- Job: closes two empty units of a 19-inch rack against returning exhaust air; fitted and removed by hand, without tools or moving neighbours.
- Datum: middle of the opening, on the rails' front faces; x across, z up.
- Rails: inner edges at x = ±225 to ±226 mm, 1.5 to 3 mm thick.
- Outermost rail holes: 9.5 mm square, at x = ±232.55, z = ±38.1 mm; the distance across varies by ±1.6 mm.
- Neighbouring units begin at z = ±44.45 mm. Overall width 482.6 mm.
- Room: 30 mm in front of the rails, 35 mm behind.
- Loads: 50 N push on the middle of the face; 10 N tug at either end; 60 N at most to seat it. It must need a release on purpose before it comes right off.
- Air up to 60 °C; UL 94 V-0; black; under 200 g.
- 100,000 a year.

Everything here can be one injection moulding in black V-0 ABS, since the plastic can also be the springs. The wall is 2 mm, and flanges 21 mm deep carry the 50 N push with about 5 mm of beam sag.

Tapered cross pegs enter the four holes. The right pair, 8.3 mm wide, locates; the left pair, 6.2 mm, floats to accept the ±1.6 mm.

Three corners have snap arms. They lie along the rail's edge, because an arm pointing straight back would have only about 14 mm free and overstrain; this way 28 mm is free. A 22° slope on each hook takes up the rail's thickness.

The upper right corner has a U spring with an 85° locking hook. Its thumb tab travels 6.5 mm to a shut hood, which moves the hook 2.5 mm, enough to clear its 2 mm reach. The other three hoods are open toward the ends for fingertips, where a slide at each end of the mould forms both pockets and arms.

The model, in CadQuery:

```python
"""Panel."""

import cadquery as cq
from math import cos, radians, sin, sqrt, tan

U = 44.45
WIDTH, HEIGHT = 482.6, 2 * U - 0.8
HOLES_X, HOLES_Z, HOLE = 465.1, 76.2, 9.5  # the outer holes of two units
RAIL_EDGE = 450 / 2  # the least opening; the hooks reach far enough for 452
RAIL_THIN, RAIL_THICK = 1.5, 3
END, TOP, BAND = WIDTH / 2, HEIGHT / 2, HEIGHT / 4
WALL, DRAFT, RIB_DRAFT, SHUT_OFF = 2, 1, 0.5, 3
FACE, STEP = 13, 220.5  # the face stands before the rails, and steps down to the pads
CORNER_R, STEP_R, EDGE_R, INSIDE_R, GROOVE = 2, 1, 0.8, 0.5, 0.8
FLANGE_END, FLANGE_DEPTH = 224.5, 8
OVER = 5  # how far a body runs on before it is trimmed
PAD, CROWN, CROWN_R, CROWN_BLEND = 8, 3.5, 35, 10
HOOD_HEIGHT, HOOD_R, HOOD_SLOPE, HOOD_BLEND = 12.5, 22.5, 24, 4
POCKET_BACK, POCKET_WIDTH = 212, 39.5
CORING_LENGTH, CORING_WIDTH = 4.5, 1.6  # hollow in the web between the left pockets
PEG_SPAN, PEG_TIP, PEG_LENGTH, PEG_RIB = HOLE - 0.4, 6, 8, 1
PEG_RIGHT, PEG_LEFT = 8.3, 6.2  # widths: the right pair locates and the left floats, for holes 465.1 +-1.6 apart and for shrinkage
RIB, RIB_HEIGHT, RIB_COUNT, RIB_PITCH = 1.2, 6, 7, 55
GUSSET, GUSSET_TIP = 8, 5
SNAP_HOOK = dict(preload=1, take_up=22, knee_y=RAIL_THICK, hold=50, reach=2.8)  # lets go under a pull
LATCH_HOOK = dict(preload=0.5, take_up=15, knee_y=RAIL_THICK + 0.5, hold=85, reach=2)  # locks
LEAD_IN, LAND = 35, 0.5
GUIDE_X = RAIL_EDGE - 0.2  # the right end is guided closely, so that the tab always frees its hook
ARM_X, ARM_ROOT, ARM_TIP, ARM_DEPTH, ROOT_R = 220.3, 2.6, 1.6, 15, 3.5
POST_Z, ROOT_Z, TIP_Z, SLIT_ROOT, SLIT_TIP = 1.5, 3, 31.5, 1.8, 1.1
FIN, FIN_PITCH, STAGGER = 1.5, 3, 0.5  # the inner fin stands back, so that both bear when the arm is bent
STOP_GAP, STOP_Y = 3.5, 5
TAB_X, TAB_FRONT, TAB_WIDTH, TAB = 227, 22, 19.5, 1.5
LEAF, LOOP, LOOP_DEPTH, JOG, WINDOW_GAP = 1.8, 2.3, 26, 4.5, 2
SHOULDER, TAB_ROOT, NECK_X = TAB_X + TAB + 0.2, 2.5, 223.8  # the neck clears the inner leg until the tab meets the hood
BRACE, BRACE_Z, BRACE_FOOT = 1.7, 7, 198


def lean(length, angle=RIB_DRAFT):
    return length * tan(radians(angle))


def step_x(y):
    """Where the drafted step between face and pad lies."""
    return STEP + lean(FACE + y)


def within(shape, x=(-WIDTH, WIDTH), y=(-WIDTH, WIDTH), z=(-WIDTH, WIDTH)):
    """The edges of a shape that lie wholly in a box."""
    return shape.edges().filter(
        lambda edge: all(
            low < value < high
            for t in (0, 0.5, 1)
            for value, (low, high) in zip(edge.positionAt(t).toTuple(), (x, y, z))
        )
    ).vals()


def beyond(origin, normal):
    """All that lies past a plane, on the side of its normal."""
    return cq.Workplane(cq.Plane(origin, normal=normal)).rect(4 * WIDTH, 4 * WIDTH).extrude(2 * WIDTH)


def rounded(points, corners, radius):
    """A closed wire through points, with some of its corners rounded."""
    wire = cq.Wire.makePolygon(points, close=True)
    chosen = [
        vertex for vertex in wire.Vertices()
        if any((vertex.Center() - cq.Vector(corner)).Length < 0.01 for corner in corners)
    ]
    return wire.fillet2D(radius, chosen)


def prism(x0, x1, z0, z1, y0, y1, draft=RIB_DRAFT):
    """A rectangle at y0 that narrows toward y1."""
    plane = cq.Plane(((x0 + x1) / 2, y0, (z0 + z1) / 2), (1, 0, 0), (0, y1 - y0, 0))
    return cq.Workplane(plane).rect(x1 - x0, z1 - z0).extrude(abs(y1 - y0), taper=draft)


def arch(inset):
    """The face of one band with its hood, a slanted cylinder; inset from the outside."""
    c, s = cos(radians(HOOD_SLOPE)), sin(radians(HOOD_SLOPE))
    plane = cq.Plane((STEP, HOOD_R / c - FACE - HOOD_HEIGHT, BAND), (s, c, 0), (c, -s, 0))
    face = cq.Workplane(origin=(0, inset - FACE, -OVER)).box(END, FACE - inset, TOP + 2 * OVER, centered=False)
    body = (
        cq.Workplane(plane).circle(HOOD_R - inset).extrude(U, both=True)
        .cut(beyond((0, 0, 0), (0, 1, 0)))
        .union(face)
        .cut(beyond((STEP + OVER, 0, 0), (1, 0, 0)))
    )
    return body.faces("|Y").faces("<Y").edges("%ELLIPSE").fillet(HOOD_BLEND + inset)


def pad(inset):
    """The crowned end pad of one band; it rises toward the hood, as draft for the pocket's slide."""
    reach = END - POCKET_BACK + OVER
    front, back, side = inset - PAD, 2 * CROWN_R, BAND + OVER
    # from the centre of the crown to the centres of its blends
    centre = CROWN_R - PAD - CROWN
    apart, across = CROWN_R + CROWN_BLEND, centre + PAD + CROWN_BLEND
    along = sqrt(apart**2 - across**2)
    share = (CROWN_R - inset) / apart
    y, z = centre - across * share, along * share
    section = (
        cq.Workplane("YZ", origin=(END + reach, lean(reach), BAND))
        .moveTo(back, -side)
        .lineTo(front, -side)
        .lineTo(front, -along)
        .tangentArcPoint((y, -z), relative=False)
        .tangentArcPoint((y, z), relative=False)
        .tangentArcPoint((front, along), relative=False)
        .lineTo(front, side)
        .lineTo(back, side)
        .close()
    )
    return cq.Workplane(obj=cq.Solid.extrudeLinear(section.val(), [], cq.Vector(-2 * reach, -lean(2 * reach), 0)))


def outline(inset):
    """The drafted side and end walls of one quarter."""
    depth = FACE + HOOD_HEIGHT + OVER

    def section(draft):
        return (
            cq.Sketch()
            .rect(WIDTH - 2 * (inset + draft), HEIGHT - 2 * (inset + draft))
            .vertices()
            .fillet(max(CORNER_R - inset, EDGE_R) - draft)
        )

    return (
        cq.Workplane("XZ")
        .placeSketch(section(0), section(lean(depth, DRAFT)).moved(cq.Location(cq.Vector(0, 0, depth))))
        .loft()
        .intersect(cq.Workplane("XZ").rect(WIDTH, HEIGHT, centered=False).extrude(U, both=True))
    )


def groove(depth):
    """Half of the V between the bands, over face, step and pad."""
    x = STEP - depth
    return (
        cq.Workplane()
        .polyline([
            (-U, -U), (END + U, -U), (END + U, depth - PAD + lean(U)), (step_x(-PAD) - depth, depth - PAD - lean(END - x)),
            (x, depth - FACE), (-U, depth - FACE),
        ])
        .close()
        .extrude(OVER, taper=45)
    )


def pocket():
    """The room for a fingertip under a hood, drafted toward its mouth."""
    return (
        cq.Workplane(cq.Plane((STEP + WALL, 0, BAND), (0, 1, 0), (-1, 0, 0)))
        .rect(2 * U, POCKET_WIDTH)
        .extrude(STEP + WALL - POCKET_BACK, taper=DRAFT)
        .intersect(arch(WALL).rotate((STEP, -FACE, 0), (STEP, -FACE, 1), -DRAFT))
    )


def peg(width):
    """A tapered cross for a 9.5 mm square hole, rooted in the pad."""
    flat, upright = [], []
    for y in (-FACE, RAIL_THICK, PEG_LENGTH):
        wide, high = (PEG_TIP if y == PEG_LENGTH else span - 2 * lean(y) for span in (width, PEG_SPAN))
        rib = PEG_RIB + 2 * lean(PEG_LENGTH - y)
        plane = cq.Workplane("XZ", origin=(HOLES_X / 2, y, HOLES_Z / 2))
        flat.append(plane.rect(wide, rib).val())
        upright.append(plane.rect(rib, high).val())
    return (
        cq.Workplane(obj=cq.Solid.makeLoft(flat, True))
        .union(cq.Workplane(obj=cq.Solid.makeLoft(upright, True)))
        .intersect(pad(WALL / 2))
    )


def quarter(open_hood):
    """One band from the middle to the right end. Its hood is open for a fingertip, or shut behind the thumb tab."""
    slope = (1, -lean(1), 0)
    at_step, at_pad = (STEP - STEP_R, STEP + STEP_R), (-PAD - STEP_R, STEP_R - PAD)

    room = (
        arch(WALL)
        .cut(beyond(((POCKET_BACK if open_hood else STEP) - WALL, -FACE, 0), slope))
        .union(pad(WALL))
        .intersect(outline(WALL))
    )
    edges = sorted(within(room, y=(-U, -WALL), z=(TOP - WALL - EDGE_R, U)), key=lambda edge: edge.Length())
    room = room.newObject(edges[-2:]).fillet(INSIDE_R).cut(groove(GROOVE + sqrt(2) * WALL))

    shell = arch(0).cut(beyond((STEP, -FACE, 0), slope))
    shell = shell.newObject(within(shell, x=at_step, y=(-U, WALL - FACE))).fillet(STEP_R)
    if open_hood:
        shell = shell.cut(pocket())
    shell = shell.union(pad(0))
    shell = shell.newObject(within(shell, x=at_step, y=at_pad)).fillet(STEP_R)
    if open_hood:
        shell = shell.newObject(within(shell, x=(POCKET_BACK - EDGE_R, POCKET_BACK + EDGE_R), y=at_pad)).fillet(EDGE_R)
    shell = shell.intersect(outline(0))
    edges = within(shell, y=(-U, -WALL), z=(TOP - EDGE_R, U)) + within(shell, x=(END - EDGE_R, WIDTH), y=(-U, -WALL))
    return (
        shell.newObject(edges).fillet(EDGE_R)
        .cut(groove(GROOVE))
        .cut(room)
        .union(prism(-FLANGE_END, FLANGE_END, TOP - WALL, TOP, 0, FLANGE_DEPTH, DRAFT))
        .intersect(beyond((0, 0, 0), (1, 0, 0)))
    )


def slit():
    """The round-ended slit at the rail face that frees an arm; it widens outward, as draft for the slide."""
    sections = []
    for x in (ARM_X - ARM_ROOT - ROOT_R / 2, END + U):
        grow = lean(x - ARM_X, DRAFT)
        root, tip = ROOT_Z + LAND - grow, TIP_Z + LAND + grow
        end = [(x, 0, root), (x, SLIT_ROOT + grow, root)]
        sections.append(rounded([*end, (x, SLIT_TIP + grow, tip), (x, 0, tip)], end, EDGE_R))
    return cq.Workplane(obj=cq.Solid.makeLoft(sections))


def hook(preload, take_up, knee_y, hold, reach):
    """From the rail face up the take-up slope, along the holding face, and over the crest."""
    foot, knee = (RAIL_EDGE + preload + lean(y - RAIL_THIN, take_up) for y in (RAIL_THIN - LAND, knee_y))
    crest = RAIL_EDGE + reach
    crest_y = knee_y + lean(crest - knee, 90 - hold)
    return [(foot, 0), (foot, RAIL_THIN - LAND), (knee, knee_y), (crest, crest_y), (crest, crest_y + LAND)]


def snap(guide):
    """A cross wall, slit at the rail face into a springy arm with two hook fins and a stop. The post at its root reaches out to guide the panel between the rails."""
    *_, (crest, crest_y) = points = hook(**SNAP_HOOK)
    x, back, foot = ARM_X - ARM_TIP / 2, ARM_X - ARM_ROOT, POCKET_BACK - WALL / 2
    fin = (
        cq.Workplane()
        .polyline([
            (x, -FACE), (crest + lean(FACE), -FACE), (crest, 0), *points[:-1], (crest, ARM_DEPTH), (x, ARM_DEPTH),
        ])
        .close()
        .extrude(TOP)
        .intersect(prism(0, WIDTH, TIP_Z - FIN, TIP_Z, -FACE, U))
    )

    # the arm, crossed by the post
    post_end, depth = guide + lean(FACE), FACE + ARM_DEPTH
    section = rounded(
        [(px, -FACE, pz) for px, pz in (
            (back, -ROOT_Z), (ARM_X, -ROOT_Z), (ARM_X, POST_Z), (post_end, POST_Z), (post_end, ROOT_Z), (ARM_X, ROOT_Z),
            (ARM_X, TIP_Z), (ARM_X - ARM_TIP, TIP_Z), (back, ROOT_Z), (foot, ROOT_Z), (foot, POST_Z), (back, POST_Z),
        )],
        [(back, -FACE, ROOT_Z), (ARM_X, -FACE, ROOT_Z)],
        ROOT_R,
    )
    narrowed = section.offset2D(-lean(depth), "intersection")[0].moved(cq.Location(cq.Vector(0, depth, 0)))
    return (
        cq.Workplane(obj=cq.Solid.makeLoft([section, narrowed]))
        .union(fin)
        .union(fin.translate((-STAGGER, 0, -FIN_PITCH)))
        .cut(beyond((crest, crest_y, 0), (1, lean(1, LEAD_IN), 0)))
        .intersect(beyond((0, 0, 0), (0, 0, 1)))
        .cut(slit())
        .union(prism(foot, ARM_X - ARM_TIP - STOP_GAP, TIP_Z - FIN_PITCH, TIP_Z - FIN_PITCH + FIN, -FACE, STOP_Y))
        .intersect(pad(WALL / 2))
    )


def latch_sides():
    """Between the sides of the latch: drafted along the tab, and more along the U, where steel shuts on steel."""
    half = TAB_WIDTH / 2 + lean(TAB_FRONT)
    side = [(-U, half - lean(U)), (0, half), (U, half - lean(U, SHUT_OFF))]
    return (
        cq.Workplane("YZ", origin=(0, 0, BAND))
        .polyline(side + [(y, -z) for y, z in reversed(side)])
        .close()
        .extrude(END)
    )


def latch():
    """A U spring behind the shut hood. Its outer leg has a hook for the rail's edge, is stiffened by a long nose, and ends in the thumb tab."""
    root, inner, outer, slot = WALL - FACE, step_x(LOOP_DEPTH), GUIDE_X - LEAF, LOOP_DEPTH + WALL - LOOP
    spring = (
        cq.Workplane()
        .polyline([(step_x(slot), slot), (step_x(root), root), (step_x(root) - WALL, root), (inner - WALL, LOOP_DEPTH)])
        .threePointArc(((inner - WALL + GUIDE_X) / 2, LOOP_DEPTH + (GUIDE_X - inner + WALL) / 2), (GUIDE_X, LOOP_DEPTH))
        .polyline([
            *reversed(hook(**LATCH_HOOK)), (SHOULDER, 0), (TAB_X + TAB, -TAB_FRONT), (TAB_X, -TAB_FRONT),
            (SHOULDER - TAB_ROOT, -JOG), (NECK_X, -LAND), (outer, slot),
        ], includeCurrent=True)
        .threePointArc(((step_x(slot) + outer) / 2, slot + (outer - step_x(slot)) / 2), (step_x(slot), slot))
        .close()
        .extrude(TOP)
    )
    spring = (
        spring.edges("|Z").edges("<Y").fillet(INSIDE_R)
        .edges(cq.selectors.NearestToPointSelector((RAIL_EDGE, 0, TOP / 2))).fillet(INSIDE_R)
        .intersect(latch_sides())
    )

    # braces hold the inner leg, so that the hook follows the tab, and tie the lower arm's post to it
    front = -FACE - HOOD_HEIGHT
    low, high = (prism(0, WIDTH, z - BRACE / 2, z + BRACE / 2, front, U) for z in (BAND - BRACE_Z, BAND + BRACE_Z))
    braces = (
        cq.Workplane()
        .polyline([(BRACE_FOOT, front), (STEP - WALL / 2, front), (STEP - WALL / 2, LOOP_DEPTH + WALL / 2)])
        .close()
        .extrude(TOP)
        .intersect(low.union(high))
        .union(prism(ARM_X - ARM_ROOT - lean(HOOD_HEIGHT), ARM_X + lean(HOOD_HEIGHT), -POST_Z, BAND - BRACE_Z, front, ARM_DEPTH))
        .intersect(arch(WALL / 2).cut(beyond((STEP - WALL / 2, 0, 0), (1, 0, 0))).union(pad(WALL / 2)))
    )
    return spring, braces


def window(wall=False):
    """The opening in the pad through which the tab stands, or the wall on the other side of the step. Its sides lean, as steel shuts on steel behind them."""
    half = TAB_WIDTH / 2 + WINDOW_GAP
    body = prism(STEP - WALL, SHOULDER + WINDOW_GAP, BAND - half, BAND + half, -FACE - WALL, 0, SHUT_OFF)
    past_step = beyond((STEP, -FACE, 0), (1, -lean(1), 0))
    return body.cut(past_step) if wall else body.intersect(past_step)


def ribs():
    """Cross ribs that rise into gussets at the flanges, and a long rib behind the groove."""
    root, top, side = WALL / 2 - FACE, WALL - FACE + RIB_HEIGHT, TOP - WALL
    hollow = (
        cq.Workplane("YZ")
        .polyline([(top, GUSSET - side), (GUSSET_TIP, LAND - side), (GUSSET_TIP, side - LAND), (top, side - GUSSET)])
        .close()
        .extrude(RIB, both=True)
    )
    # a strip of the front wall, to round the root into
    strip = cq.Workplane(origin=(0, root, 0)).box(OVER, WALL / 2, HEIGHT - EDGE_R, centered=(True, False, True))
    rib = prism(-RIB / 2, RIB / 2, -side - WALL / 2, side + WALL / 2, root, GUSSET_TIP).cut(hollow).union(strip)
    rib = rib.newObject(within(rib, x=(-RIB, RIB), y=(root + LAND, root + WALL))).fillet(INSIDE_R)

    grid = prism(WALL / 2 - POCKET_BACK, POCKET_BACK - WALL / 2, -RIB / 2, RIB / 2, root + GROOVE, top)
    for i in range(RIB_COUNT):
        grid = grid.union(rib.translate(((i - (RIB_COUNT - 1) / 2) * RIB_PITCH, 0, 0)))
    return grid


def make_panel():
    # upper right, with the thumb latch
    panel = quarter(False).union(peg(PEG_RIGHT)).cut(window())
    for part in latch():
        panel = panel.union(part)
    panel = panel.union(window(wall=True))  # up to the rail face the latch's inner leg is as wide as the window
    # lower right and left end, with the snap arms
    open_quarter = quarter(True)
    right = open_quarter.union(snap(GUIDE_X)).union(peg(PEG_RIGHT)).mirror("XY")
    left = open_quarter.union(snap(FLANGE_END)).union(peg(PEG_LEFT)).mirror("YZ")
    return (
        panel
        .union(right)
        .union(left)
        .union(left.mirror("XY"))
        .union(ribs())
        .cut(prism(-POCKET_BACK - CORING_LENGTH, -POCKET_BACK, -CORING_WIDTH / 2, CORING_WIDTH / 2, 0, WALL + GROOVE - FACE))
    )


result = make_panel()
```
